We need the shaft that carries and drives a tow tractor's front wheel, overhung from an oil-filled gearbox. Take z = 0 at the wheel's mounting face, which is also the tyre's middle.

- Wheel: pilot bore 45, web 12 thick on the negative side, five M10 bolts on an 80 circle.
- Gearbox boss: begins at z 20.
- Shaft seal: runs on 45 diameter, z 20.5 to 28.5.
- 30207 inner ring: bore 35, z 35.25 to 52.25, then a 0.5 shim.
- Crown wheel: bore 35, up to z 109, with a 10 × 8 × 45 key.
- 30206 inner ring: bore 30, z 109 to 125.

Rings and crown wheel must be clamped as one stack from the far end. Allow 8 kN on the tyre, bumps included, and 345 N m of drive torque. We make 50 a year.

The overhung load settles the material. Levered to the far edge of the near bearing, 8 kN × 52 mm bend the 35 mm section (4,210 mm³) with about 100 MPa, reversing at every turn. Quenched and tempered 42CrMo4 has room for that and for the notches at shoulder and key seat.

The shaft is turned in one piece with its flange, 104 across and 14 thick. The flange gives the M10 threads 14 mm and clears the boss by 6. A 44.97 pilot, 10 long, centres the wheel.

Behind it the diameter steps from 45 to 35 to 30, so everything slides on from the far end. The 35 seat stops at 108.5 and the shaft at 124.5, each 0.5 short. An M12 bolt and washer therefore clamp the rings and crown wheel against the 45 mm shoulder, and don't land on the shaft's end first.

Seal track and bearing seats are ground. At 345 N m the key presses the hub with about 190 MPa.

CAD program (build123d, mm):

```python
"""Wheel shaft."""

from itertools import pairwise
from build123d import *

WHEEL_PILOT = 45
WHEEL_PCD = 80
WHEEL_BOLTS = 5
B30207 = (35, 72, 18.25, 17, 15, 8.7, 17, 13.86, 11.93, -117.4, 129.4)
B30206 = (30, 62, 17.25, 16, 14, 7.5, 16, 13.86, 11.93, -100.1, 111.3)
SEAL = (45, 62, 8)
NEAR_SEAT = 34
CROWN_END = 109
FAR_FRONT = CROWN_END + B30206[3]
WHEEL_SHAFT = -10, [(WHEEL_PILOT - 0.03, 0), (104, 14), (SEAL[0], NEAR_SEAT + B30207[2] - B30207[3]), (35.01, CROWN_END - 0.5), (30.01, FAR_FRONT - 0.5)]
CROWN_KEY, CROWN_KEY_Z = (10, 8, 45, 5), 82  # width, height, length, depth in the shaft; DIN 6885 A
PITCH = {3: 0.5, 4: 0.7, 5: 0.8, 6: 1, 8: 1.25, 10: 1.5, 12: 1.75}
DOWN = (Align.CENTER, Align.CENTER, Align.MAX)
LEAD_IN = 0.5


def outline(corners):
    """A face through corners (x, y) or (x, y, radius)."""
    area = sum(a[0] * b[1] - b[0] * a[1] for a, b in pairwise([*corners, corners[0]]))
    with BuildSketch() as flat:
        Polygon(*[c[:2] for c in (corners if area > 0 else corners[::-1])], align=None)
        for x, y, *radius in corners:
            if radius and radius[0]:
                fillet(flat.vertices().sort_by_distance((x, y, 0))[0], radius[0])
    return flat.sketch


def contour(steps, inside=False, edge=LEAD_IN):
    """Points (radius, z) along turned steps (start, [(diameter, end), ...]), each outer corner chamfered."""
    z, rows = steps
    way, points = 1 if inside else -1, []
    for k, (d, end) in enumerate(rows):
        rises = [way * (rows[n][0] - d) / 2 if 0 <= n < len(rows) else 2 * edge for n in (k - 1, k + 1)]
        first, last = (min(edge, rise / 2) if rise > 0 else 0 for rise in rises)
        points += [(d / 2 + way * first, z), (d / 2, z + first)] if first else [(d / 2, z)]
        points += [(d / 2, end - last), (d / 2 + way * last, end)] if last else [(d / 2, end)]
        z = end
    return points


def turned(steps, bore=0, edge=LEAD_IN):
    """The half section of a turned piece; bore is a diameter or steps."""
    start, end = steps[0], steps[1][-1][1]
    inner = contour(bore if isinstance(bore, tuple) else (start, [(bore, end)]), True, edge) if bore else [(0, start), (0, end)]
    return Plane.XZ * outline([*contour(steps, edge=edge), *inner[::-1]])


def tapped(size, depth):
    """A blind tapped hole from z = 0 down: the thread, and its core three pitches further."""
    with BuildPart() as hole:
        Cylinder(size / 2, depth, align=DOWN)
        Cylinder(round(size - PITCH[size] + 0.01, 1) / 2, depth + 3 * PITCH[size], align=DOWN)
    return hole.part


def key_seat(key, shaft_d, z):
    """The pocket for a parallel key, on the +x side of a shaft."""
    width, height, length, depth = key
    with BuildPart() as pocket:
        with BuildSketch(Plane((shaft_d / 2 - depth, 0, z), x_dir=(0, 0, 1), z_dir=(1, 0, 0))):
            SlotOverall(length, width)
        extrude(amount=height)
    return pocket.part


WHEEL_SHAFT_THREAD = 26

with BuildPart() as shaft:
    revolve(turned(WHEEL_SHAFT), Axis.Z)
    add(key_seat(CROWN_KEY, B30207[0], CROWN_KEY_Z), mode=Mode.SUBTRACT)
    with PolarLocations(WHEEL_PCD / 2, WHEEL_BOLTS):
        Hole(5, 20)
    with Locations((0, 0, WHEEL_SHAFT[1][-1][1])):
        add(tapped(12, WHEEL_SHAFT_THREAD), mode=Mode.SUBTRACT)

result = shaft.part
```
